Three brake cylinders press down on a level disc that locks a slewing head, and this part holds them over it. Their axes lie 79 mm from the slew axis, at 180, 51 and −51 degrees from the front. Each has a guide with a 52 mm spigot, whose flange seats 32 mm above the disc, and four M6 screws at ±28.25 mm both ways, which reach 19 mm below that seat. Each pushes back with 2.6 kN, and its pad drags sideways with 1.0 kN. Four posts with M8 screws stand at ±108 mm fore and aft and ±60 across; their length is free. A rotary union 46 mm across rises through the middle. The head's walls are 102 mm to either side, its front cover is 120 mm ahead, and 10 mm must stay free over the disc. It's dry inside. Forty a year.

One plate over all three cylinders keeps their guides square to the same disc, so I cut it by laser from 20 mm aluminium and bore the three seats. The thickness takes the screws' 19 mm of thread, over three diameters, ample in aluminium, and leaves 12 mm above the disc.

The outline is 238 × 200 mm. That leaves 2 mm to each wall and to the front cover. The central hole of 65 mm clears the union and still leaves 20.5 mm of metal to each guide.

The rear cylinder loads the plate most simply, as a beam between two posts 120 mm apart: 2.6 kN × 120 / 4 = 78 N m. Beside the guide's hole that is about 33 MPa, low for 6061-T6.

The model, in CadQuery:

```python
"""Caliper bridge."""

import math
import cadquery as cq

BRAKE_BOLT = 28.25
BRAKE_BOLTS = [(x, y) for x in (-BRAKE_BOLT, BRAKE_BOLT) for y in (-BRAKE_BOLT, BRAKE_BOLT)]
GUIDE_D = 52
BRAKE_PLATE_T = 20
CALIPER_AT, CALIPER_TURNS = 79, (180, 51, -51)  # three calipers hold the slew with 490 N m, without air with 195
BRIDGE_ENDS = (-120, 118)
BRIDGE_W = 200
BRIDGE_BORE = 65
CALIPER_POSTS = [(x, y) for x in (-108, 108) for y in (-60, 60)]
CLEAR = {3: 3.4, 4: 4.5, 5: 5.5, 6: 6.6, 8: 9, 10: 11, 12: 13.5, 16: 17.5}


def polar(r, angle):
    return r * math.cos(math.radians(angle)), r * math.sin(math.radians(angle))


CALIPERS = [polar(CALIPER_AT, turn) for turn in CALIPER_TURNS]


def brake_seat(plate, x, y):
    """Holes for a brake's guide and screws, in a plate that lies on z = 0."""
    return (
        plate.faces(">Z").workplane(origin=(0, 0, 0))
        .pushPoints([(x, y)]).hole(GUIDE_D)
        .pushPoints([(x + a, y + b) for a, b in BRAKE_BOLTS]).hole(6)
    )


bridge = (
    cq.Workplane("XY")
    .moveTo(sum(BRIDGE_ENDS) / 2, 0)
    .rect(BRIDGE_ENDS[1] - BRIDGE_ENDS[0], BRIDGE_W)
    .extrude(BRAKE_PLATE_T)
    .edges("|Z").fillet(20)
    .faces(">Z").workplane(origin=(0, 0, 0))
    .pushPoints([(0, 0)]).hole(BRIDGE_BORE)
    .pushPoints(CALIPER_POSTS).hole(CLEAR[8])
)
for at in CALIPERS:
    bridge = brake_seat(bridge, *at)

result = bridge
```
